- Hinge axle of a plate washer's arm. It also clamps the friction brake that holds the arm open.
- Datum: outer face of the hinge block's first ear, x 0; the second ear's outer face is at x 96.5 mm. Both bores are 6.04 mm.
- Outside the first ear, in order: nylon washer 1.6, arm rib 1.9, nylon washer 1.6, steel washer 1.6, five disc springs 3.5, M6 lock nut 7 mm.
- Outside the second ear: a 0.7 mm clip takes the pull, then an arm rib at x 98–100 mm turns on the axle.
- Between the ears, two more arm ribs turn on the axle, at x 9–11 and 86–88 mm.
- It goes in sideways through a 6.1 mm hole in the arm's wall. Room between the walls: x -26 to 115 mm.
- The second ear has an M3 set screw against turning.
- Loads: 175 N brake tension; 57 N across when someone leans on the arm.
- Wiped with ethanol. 1,000 a year.

The axle has to pass a 6.1 mm hole, so it cannot have a head. It is a plain 6 mm rod of stainless 303, turned from bar, with a thread at one end and a clip groove at the other. One through rod, rather than two stubs, lets the nut at one ear pull against the clip at the other.

The groove is 5 mm in diameter and 0.75 mm wide for the 0.7 mm clip. It is the thinnest plain section: 175 N / 19.6 mm² = 9 MPa.

The brake's parts and nut take 17.2 mm outside the first ear. The rod reaches 18.5 mm, so the M6 lock nut is fully engaged. At the other end it reaches 5 mm past the ear and carries the outer rib.

The middle stays smooth and round for the arm's ribs and the set screw. With the axle locked, the nut and springs stand still while the arm swings, so the brake's rib rubs on both sides. Both ends are chamfered to find the bores.

CAD program (OpenSCAD, mm):

```openscad
// Axle. Threaded at one end for the brake's nut; at the other a clip bears on the hinge block.
// It lies along z, with the threaded end at z 0, which is the brief's x -18.5.
// NOTCH, BLOCK_X and AXLE_X are places in the whole washer: the brief's x plus 155.5.

$fn = 96;

NOTCH = [155, 252.5];
AXLE_D = 6;
AXLE_L = 120;
BLOCK_X = [NOTCH[0] + 0.5, NOTCH[1] - 0.5];
AXLE_X = BLOCK_X[1] + 5 - AXLE_L;
AXLE_GROOVE = [5, 0.75];
AXLE_CLIP = BLOCK_X[1] - AXLE_X - 0.05;

// A solid of revolution from [diameter, z] points.
module turned(points) {
    rotate_extrude()
        polygon([for (p = points) [p[0] / 2, p[1]]]);
}

root = AXLE_GROOVE[0];
wide = AXLE_GROOVE[1];
clip = AXLE_CLIP;

turned([
    [0, 0],
    [AXLE_D - 1.4, 0],
    [AXLE_D, 0.7],
    [AXLE_D, clip],
    [root, clip],
    [root, clip + wide],
    [AXLE_D, clip + wide],
    [AXLE_D, AXLE_L - 0.5],
    [AXLE_D - 1, AXLE_L],
    [0, AXLE_L]
]);
```
